Two 8 mm leads leave a robot elbow's junction box through an opening of 76 × 56 mm in its floor and wind round a shaft behind it that turns ±180°. This part anchors them at the fixed end and also holds the four plugs in the box. Measured from the opening's centre, the floor has M4 threads at (±42, 22) mm, 9.5 mm deep; the pocket round it is 100 × 64 mm at the floor and 48 mm deep, and everything goes in from its open side. The leads' clip, with its M6 screw, must hang 14 mm behind the floor's face at (8, 18); a push-in cable tie for the plugs needs a 5 mm hole at (−16, 9). The leads tug gently at every turn, inside a closed and dry box; yearly need 400.

The leads need half of the opening, so the plate bridges only the other half. It is 94 × 28 mm, centred 15 mm above the middle: it covers the opening from y = 1 mm up and leaves 29 mm free below for the leads and their plugs. At each end it rests on 9 mm of floor, and two M4 screws hold it there.

It is laser-cut from S235, 4 mm thick. That gives the M6 clip screw four full turns of thread in the plate itself, so no nut has to be held on the blind side. The clip, on a 14 mm spacer, is screwed to the plate's back on the bench, and the whole goes in from the open side.

The 5 mm hole takes the foot of the plugs' tie. Corners are rounded to 5 mm and the edges tumbled, because the leads pass close by; zinc keeps it from rusting.

The model, in CadQuery:

```python
"""Clip plate."""

import cadquery as cq

CLEARANCE = {4: 4.5}

CLIP_PLATE, CLIP_PLATE_AT, CLIP_PLATE_THICK = (94, 28, 5), (0, 15), 4
CLIP_PLATE_POINTS = [(42, 22), (-42, 22)]
COIL_CLIP_TAP = (8, 18)
TIE_HOLE = (-16, 9)

length, width, radius = CLIP_PLATE

plate = (
    cq.Workplane("XY")
    .center(*CLIP_PLATE_AT)
    .rect(length, width)
    .extrude(CLIP_PLATE_THICK)
    .edges("|Z")
    .fillet(radius)
)

plate = (
    plate.faces(">Z")
    .workplane(origin=(0, 0, 0))
    .pushPoints(CLIP_PLATE_POINTS)
    .hole(CLEARANCE[4])
    .faces(">Z")
    .workplane(origin=(0, 0, 0))
    .pushPoints([COIL_CLIP_TAP])
    .hole(6)
    .faces(">Z")
    .workplane(origin=(0, 0, 0))
    .pushPoints([TIE_HOLE])
    .hole(5)
)

result = plate
```
